Posts hang from, or stand under, an aluminium beam that has a dovetail rail along its underside. Each post ends in a 12 mm plate pressed up against that rail. You design the jaw that holds plate and rail together; one goes on the front and one on the rear.

Take the plate's lower edge as zero.
- The plate's side face is upright, with a 3 mm bevel at 45° under its lower edge. It is 29 mm long.
- The rail's widest edge is flush with that face at 12 mm. From there its flank runs upward and inward at 45° to the beam's floor at 19 mm.
- An M5 thread, 9.5 mm deep, enters the side face at 7 mm.
- The post's end lies against the plate's underside, at zero, and stands out 2 mm beyond the side face, so the jaw must stay above zero.

Someone leaning on the racks pulls the plate away from the rail with up to 1.4 kN at one jaw, or about 0.9 kN when the hand is nearer the racks' middle. Posts must slide along the beam until tightened. Twelve per machine, 1,800 a year.

Both neighbours offer a 45° flank, so the jaw is a vee that hooks over the rail and under the plate. One M5 screw draws it inward, and the flanks pull the plate up against the rail.

The section is constant, so I extrude it in 6063-T6 and saw it to 29 mm, the plate's length. At 1,800 a year this beats milling two angled faces on each piece.

The jaw stays 0.5 mm off the plate's side face; if it touched there, the flanks would not be clamped. Its rounded lip reaches 4.4 mm over the rail and ends 2 mm below the beam's floor; its underside clears the post's end by 0.3 mm. The back is 7.5 mm thick, with a counterbore 4 mm deep for the screw's head.

On 45° flanks 1.4 kN of lift asks 2.8 kN of the screw, which is tightened to 4.4 kN. A load nearer the racks' middle lifts it with about 0.9 kN.

CAD program (FreeCAD, mm):

```python
"""Clamp jaw."""

import math
import FreeCAD as App
import Part
from FreeCAD import Vector

X, Y = Vector(1, 0, 0), Vector(0, 1, 0)
CLEARANCE = {2.5: 2.9, 3: 3.4, 4: 4.5, 5: 5.5, 6: 6.6, 8: 9}
CAP_HEAD = {2.5: 4.5, 3: 5.5, 4: 7, 5: 8.5, 6: 10, 8: 13}
RIB_H = 7
RIB_RAKE = 7
CLAMP_W, CLAMP_T, JAW_T, JAW_RISE, JAW_SCREW_Z = 29, 12, 8, 5, 7
CLAMP_BEVEL = 3  # the jaws hook under it


def outline(corners):
    """A face in y and z from corners (y, z) or (y, z, radius)."""
    spots, arcs = [Vector(0, corner[0], corner[1]) for corner in corners], []
    for k, corner in enumerate(corners):
        here = spots[k]
        back = (spots[k - 1] - here).normalize()
        on = (spots[(k + 1) % len(spots)] - here).normalize()
        radius, half = corner[2] if len(corner) > 2 else 0, back.getAngle(on) / 2
        cut = radius / math.tan(half)
        middle = here + (back + on).normalize() * (radius / math.sin(half) - radius) if radius else None
        arcs.append((here + back * cut, middle, here + on * cut))
    edges = []
    for k, (start, middle, end) in enumerate(arcs):
        if (start - arcs[k - 1][2]).Length > 1e-6:
            edges.append(Part.LineSegment(arcs[k - 1][2], start).toShape())
        if middle is not None:
            edges.append(Part.Arc(start, middle, end).toShape())
    return Part.Face(Part.Wire(edges))


def counterbore(shape, at, way, size, wall, depth):
    bore = CAP_HEAD[size] + (0.5 if size < 4 else 1)
    shape = shape.cut(Part.makeCylinder(CLEARANCE[size] / 2, wall, at, way))
    return shape.cut(Part.makeCylinder(bore / 2, depth, at, way))


def jaw_section():
    """A 90 degree vee: one flank bears on the beam's dovetail, the other under the clamp plate, and the screw draws across the gap between them.
    A lift of 1.4 kN at a jaw asks 2.8 kN of its screw's 4.4 kN of preload."""
    rake, gap, lift = RIB_RAKE / RIB_H, 0.5, 0.3
    return outline([(-JAW_T, lift, 1), (CLAMP_BEVEL - lift, lift, 0.3), (-gap, CLAMP_BEVEL + gap), (-gap, CLAMP_T - gap / rake),
                    (JAW_RISE * rake, CLAMP_T + JAW_RISE, 0.4), (-JAW_T, CLAMP_T + JAW_RISE, 1)])


section = jaw_section()
section.translate(X * (-CLAMP_W / 2))
jaw = section.extrude(X * CLAMP_W)
jaw = counterbore(jaw, Vector(0, -JAW_T, JAW_SCREW_Z), Y, 5, JAW_T, JAW_T / 2)

result = jaw
Part.show(result)
```
